Users of a folding workbench hold flat work on its top between loose stops, four to a bench and 200,000 a year. Each stands in a 20 mm hole through a 15 mm board, turns to lie flat against the work, and takes up to 1.6 kN sideways at about mid-height; it must also hold round bar, lying or standing. It has to stay in when the bench is turned over, yet pull out by hand, and its body may reach no more than 26 mm from the hole's centre towards the work, where the board ends.

Glass-filled nylon, injection moulded, gives the grip faces, the peg and a spring catch in one piece. The body is 44 x 42 x 31 mm, so its face stands 21 mm from the hole's centre, inside the board's edge.

The peg is 19.7 mm across and turns freely. Its wall is 3 mm, and about 155 mm² stand 2 mm below the board's surface, where the catch's slit begins, so 1.6 kN shears it at about 10 MPa. Pushing 15.5 mm up, it also bends the peg by 25 Nm, which on about 580 mm³ gives 43 MPa. With a flank to the work, as for lying bar, it is 53 MPa on about 470 mm³, roughly half the strength of this nylon when damp. A slit frees a tongue in its side, whose barb reaches 0.6 mm under the board. The barb slopes both ways, so it clicks in and pulls out.

The front face is chequered at 4 mm pitch, and has an upright V groove for standing bar. Further V grooves, 9 mm wide and 3 mm deep, run along the flanks and the top. Four pockets from behind keep most walls near 2 mm, with 3.5 mm left behind the gripping face, but only about 1.2 mm where the upright groove runs beside the centre rib, and all have draft.

CAD program (CadQuery, mm):

```python
"""Dog. Chequered face at +y, V grooves for round work, four pockets from behind, and a hollow peg with a catch that clicks under the board."""

from math import hypot, radians, sqrt, tan
import cadquery as cq

PLAY = 0.2
DRAFT = 1
BOARD_T = 15
DOG_W, DOG_L, DOG_H, DOG_WALL, DOG_SLOPE = 44, 42, 31, 2, (14, 8)
VEE_W, VEE_DEPTH, KNURL_PITCH, KNURL_DEPTH, TOP_GROOVES, FACE_GROOVES = 9, 3, 4, 0.5, 3, 13
DOG_FACE, PEG_D, PEG_L, PEG_WALL, PEG_LEAD = 3.5, 19.7, 25, 3, 1
CATCH_X, CATCH_W, CATCH_ROOT, CATCH_GAP, BARB_R, BARB_RAMP, BARB_L, BARB_ARC = 7.9, 8, 2, 1.5, 10.6, 1.5, 5, 36
SIDES = (-1, 1)

half, mid, face = DOG_W / 2, DOG_H / 2, DOG_L / 2
rear = cq.Plane(origin=(0, -face, 0), xDir=(-1, 0, 0), normal=(0, 1, 0))


def diamond(x, z, grow):
    """Closed diamond with half diagonals x and z, its sides moved outward by grow."""
    k = 1 + grow * hypot(x, z) / (x * z)
    return [(k * x, 0), (0, k * z), (-k * x, 0), (0, -k * z), (k * x, 0)]


# Half of the drafted block, with its V grooves and top knurl, then mirrored
spread = face * tan(radians(DRAFT / 2))
knurls = [
    (s * (VEE_W + DOG_W) / 4 + (i - (TOP_GROOVES - 1) / 2) * KNURL_PITCH, DOG_H)
    for s in SIDES
    for i in range(TOP_GROOVES)
]
grooves = (
    cq.Sketch()
    .push([(s * half, mid) for s in SIDES])
    .polygon(diamond(VEE_DEPTH, VEE_W / 2, spread))
    .push([(0, DOG_H)])
    .polygon(diamond(VEE_W / 2, VEE_DEPTH, spread))
    .push(knurls)
    .polygon(diamond(KNURL_DEPTH, KNURL_DEPTH, spread))
)
dog = (
    cq.Workplane("XZ", origin=(0, 0, mid))
    .rect(DOG_W, DOG_H)
    .extrude(face, taper=DRAFT / 2)
    .cut(cq.Workplane(rear).placeSketch(grooves).extrude(face, taper=DRAFT / 2))
    .mirror("XZ", union=True)
)

# Four pockets from behind
pockets = (
    cq.Sketch()
    .push([(0, mid)])
    .rect(DOG_W - 2 * DOG_WALL, DOG_H - 2 * DOG_WALL)
    .rect(DOG_W, DOG_WALL, mode="s")
    .rect(DOG_WALL, DOG_H, mode="s")
    .push([(s * half, mid) for s in SIDES])
    .polygon(diamond(VEE_DEPTH, VEE_W / 2, DOG_WALL), mode="s")
    .push([(0, DOG_H)])
    .polygon(diamond(VEE_W / 2, VEE_DEPTH, DOG_WALL), mode="s")
)
dog = dog.cut(cq.Workplane(rear).placeSketch(pockets).extrude(DOG_L - DOG_FACE, taper=DRAFT / 2))

# Sloped back and upright V groove in the face
slope = (
    cq.Workplane("YZ")
    .polyline([(-face, DOG_H - DOG_SLOPE[1]), (DOG_SLOPE[0] - face, DOG_H), (-face, DOG_H)])
    .close()
    .extrude(DOG_W, both=True)
)
upright = (
    cq.Workplane("XY")
    .polyline([(0, face - VEE_DEPTH), (VEE_W / 2, face), (-VEE_W / 2, face)])
    .close()
    .extrude(DOG_W, both=True)
)
dog = dog.cut(slope).cut(upright)

# Chequered face
knurl = (
    cq.Workplane("XY")
    .rarray(KNURL_PITCH, 1, FACE_GROOVES, 1)
    .polygon(4, 2 * KNURL_DEPTH)
    .extrude(DOG_W, both=True)
)
for s in SIDES:
    dog = dog.cut(knurl.rotate((0, 0, 0), (0, 1, 0), s * 45).translate((0, face, mid)))

# Hollow peg
peg = (
    cq.Workplane("XY", origin=(0, 0, -PEG_L))
    .circle(PEG_D / 2)
    .extrude(PEG_L + DOG_WALL / 2)
    .faces("<Z")
    .chamfer(PEG_LEAD)
)
bore_r, bore_x = PEG_D / 2 - PEG_WALL, CATCH_X - CATCH_GAP - DOG_WALL
bore_y = sqrt(bore_r**2 - bore_x**2)
bore = (
    cq.Workplane("XY", origin=(0, 0, -PEG_L))
    .moveTo(bore_x, bore_y)
    .threePointArc((-bore_r, 0), (bore_x, -bore_y))
    .close()
    .extrude(PEG_L, taper=DRAFT)
)
dog = dog.union(peg).cut(bore)

# Catch, freed from the peg, and its barb
lean = tan(radians(DRAFT))
relief = [(CATCH_X, 0), (CATCH_X + lean * CATCH_W / 2, CATCH_W / 2), (PEG_D, CATCH_W / 2), (CATCH_X - CATCH_GAP - lean * PEG_D, PEG_D)]
gap = (
    cq.Workplane("XY", origin=(0, 0, -CATCH_ROOT))
    .polyline([*relief, (CATCH_X - CATCH_GAP, 0)])
    .close()
    .extrude(-PEG_L)
    .mirror("XZ", union=True)
)
barb = (
    cq.Workplane("XZ", origin=(0, 0, -BOARD_T))
    .polyline([(PEG_D / 2 - PLAY, -BARB_L), (BARB_R, -BARB_RAMP), (PEG_D / 2 - PLAY, 0)])
    .close()
    .revolve(BARB_ARC, (0, 0, 0), (0, 1, 0))
    .rotate((0, 0, 0), (0, 0, 1), -BARB_ARC / 2)
)
dog = dog.cut(gap).union(barb)

result = dog
```
